This is the visible housing of a desk camera's turning body, which also carries the camera head through an arm on its +x side. From the pan axis in its underside, a floor 56.8 square and 5 thick enters from below with M2 screws at (±25, ±25), a servo fills x -24.5 to 9.5 and y ±10 up to z 28, and a circuit board reaches 27 from the axis, but only 23.3 toward the arm, with its corners cut by 9. The arm seats at x 30 on a face 22.5 high and 20 wide, centred at z 17, with an upright round-ended step 20.7 x 7.9 and 1 high, M2.5 screws 6.4 above and below the centre, and a 15 x 6 window for two plugs; it brings 100 N down, acting up to 59 mm inboard of that side, and the head sweeps down to z 32.9. Indoor use, 500 a year.

At this volume a mould or casting tool is hard to pay back, and the arm needs an exact seat, so I pocket the shell from below out of one block of 6061 and anodise it black. No seam shows.

It is 60 square and 29.2 high, 3.7 below the sweeping head. Walls are 1.5 and the roof is 1.6, thinned to 0.8 only over the servo, which leaves 0.4 of air there. A full roof would make the body 0.8 taller.

The arm pulls hardest on its lower screw: 100 N x 59 mm, pivoting on the seat's top edge, gives about 310 N. A plain 1.5 wall would hold three turns of thread, so a boss thickens the side to 6, and 4.9 is left behind the step's slot. That slot also locates the arm and keeps it upright.

Corner bosses hold the floor's threads. Inside corners have a radius of 3.3 for the cutter.

The model, in build123d:

```python
"""Body shell."""

from math import radians, tan
from build123d import *

EDGE = 0.5
FOOT_H = 7.2
FOOT_Z = 0.3  # the robot's foot stands this high off the desk, on a rubber pad
PAN_GAP = 2.8
BODY_W, BODY_R, BODY_H = 60, 5, 29.2
HEAD_W = 60
HEAD_GAP = 15.8
WALL = 1.5
FOOT_TOP = FOOT_Z + FOOT_H
BODY_Z = FOOT_TOP + PAN_GAP
TILT_Z = BODY_Z + BODY_H + HEAD_GAP + HEAD_W / 2
PITCH = {2: 0.4, 2.5: 0.45, 3: 0.5, 12: 0.5}
POINT = 118
SERVO_L, SERVO_W, SERVO_H, SERVO_NOSE = 34, 20, 23, 9.5
SERVO_MID = SERVO_NOSE - SERVO_L / 2
ROOF, SERVO_ROOF, SERVO_GAP, SHELL_FILLET = 1.6, 0.8, 0.4, 3.3
PAN_FACE_Z = BODY_Z + BODY_H - SERVO_ROOF - SERVO_GAP - SERVO_H
FLOOR_T = PAN_FACE_Z - BODY_Z
FLOOR_PITCH = 50
FLOOR_BOSS_R = 2.5
FLOOR_THREAD = 5.7
ROOT_Y = -58
ROOT_PITCH = 12.8
ROOT_STEP_W = 8
ROOT_STEP_H = 1
ROOT_WALL = 6
ROOT_BOSS_W = 18
ROOT_WINDOW = (15, 6, 2.5)
ROOT_SCREWS = [(0, -ROOT_PITCH / 2), (0, ROOT_PITCH / 2)]


def square(pitch):
    return [(x * pitch / 2, y * pitch / 2) for x, y in ((1, 1), (-1, 1), (-1, -1), (1, -1))]


def corners(sketch):
    """The vertices of a sketch at which its outline has a kink."""
    ways = lambda v: [e.tangent_at(t) for e in sketch.edges() for t in (0, 1) if (e.position_at(t) - Vector(v)).length < 1e-5]
    return [v for v in sketch.vertices() if len(w := ways(v)) == 2 and w[0].cross(w[1]).length > 0.02]


def drilled_depth(d, thread):
    return thread + 2 * PITCH[d]


def blind(d, depth, pilot, pilot_depth):
    """A tapped or reamed blind hole down from z = 0, with the pilot hole and its point below."""
    with BuildPart(mode=Mode.PRIVATE) as hole:
        with BuildSketch(Plane.XZ):
            Polygon((0, 0), (0, -pilot_depth - pilot / 2 / tan(radians(POINT / 2))), (pilot / 2, -pilot_depth), (pilot / 2, -depth), (d / 2, -depth), (d / 2, 0), align=None)
        revolve(axis=Axis.Z)
    return hole.part


def tapped(d, thread):
    return blind(d, thread, d - PITCH[d], drilled_depth(d, thread))


def body_outline(inset=0):
    with BuildSketch(mode=Mode.PRIVATE) as s:
        RectangleRounded(BODY_W - 2 * inset, BODY_W - 2 * inset, BODY_R - inset)
    return s.sketch


def body_room():
    """The hollow of the body, between its four corner bosses and the boss for the arm."""
    inside = BODY_W - 2 * WALL
    with BuildSketch(mode=Mode.PRIVATE) as s:
        Rectangle(inside, inside)
        with Locations(*square(FLOOR_PITCH + 2 * (BODY_R - FLOOR_BOSS_R))):
            RectangleRounded(2 * BODY_R, 2 * BODY_R, FLOOR_BOSS_R, mode=Mode.SUBTRACT)
        with Locations((BODY_W / 2, 0)):
            RectangleRounded(2 * ROOT_WALL, ROOT_BOSS_W, 1, mode=Mode.SUBTRACT)
        fillet(corners(s), SHELL_FILLET)
    return s.sketch


def servo_recess():
    with BuildSketch(mode=Mode.PRIVATE) as s:
        with Locations((SERVO_MID, 0)):
            RectangleRounded(SERVO_L + 2, SERVO_W + 2, SHELL_FILLET)
    return s.sketch


def root_step(play=0):
    """The step that locates and clocks the arm in the side of the body."""
    with BuildSketch(mode=Mode.PRIVATE) as s:
        SlotCenterToCenter(ROOT_PITCH, ROOT_STEP_W - play, rotation=90)
    return s.sketch


def root_window():
    """Through arm and shell: the head's two plugs go into the controller here, once the body is shut."""
    with BuildSketch(mode=Mode.PRIVATE) as s:
        RectangleRounded(*ROOT_WINDOW)
    return s.sketch


ROOT_PLANE = Plane((BODY_W / 2, 0, TILT_Z + ROOT_Y - BODY_Z), x_dir=(0, 1, 0), z_dir=(1, 0, 0))

with BuildPart() as shell:
    extrude(body_outline(), BODY_H)
    chamfer(shell.edges().filter_by(Plane.XY), EDGE)
    extrude(body_outline(WALL), FLOOR_T, mode=Mode.SUBTRACT)
    extrude(body_room(), BODY_H - ROOF, mode=Mode.SUBTRACT)
    extrude(servo_recess(), BODY_H - SERVO_ROOF, mode=Mode.SUBTRACT)
    with Locations(*[Location((x, y, FLOOR_T), (180, 0, 0)) for x, y in square(FLOOR_PITCH)]):
        add(tapped(2, FLOOR_THREAD), mode=Mode.SUBTRACT)
    extrude(ROOT_PLANE * root_step(), -ROOT_STEP_H - 0.1, mode=Mode.SUBTRACT)
    with BuildSketch(ROOT_PLANE):
        add(root_window())
        with Locations(*ROOT_SCREWS):
            Circle(2.5 / 2)
    extrude(amount=-ROOT_WALL, mode=Mode.SUBTRACT)

result = shell.part
```
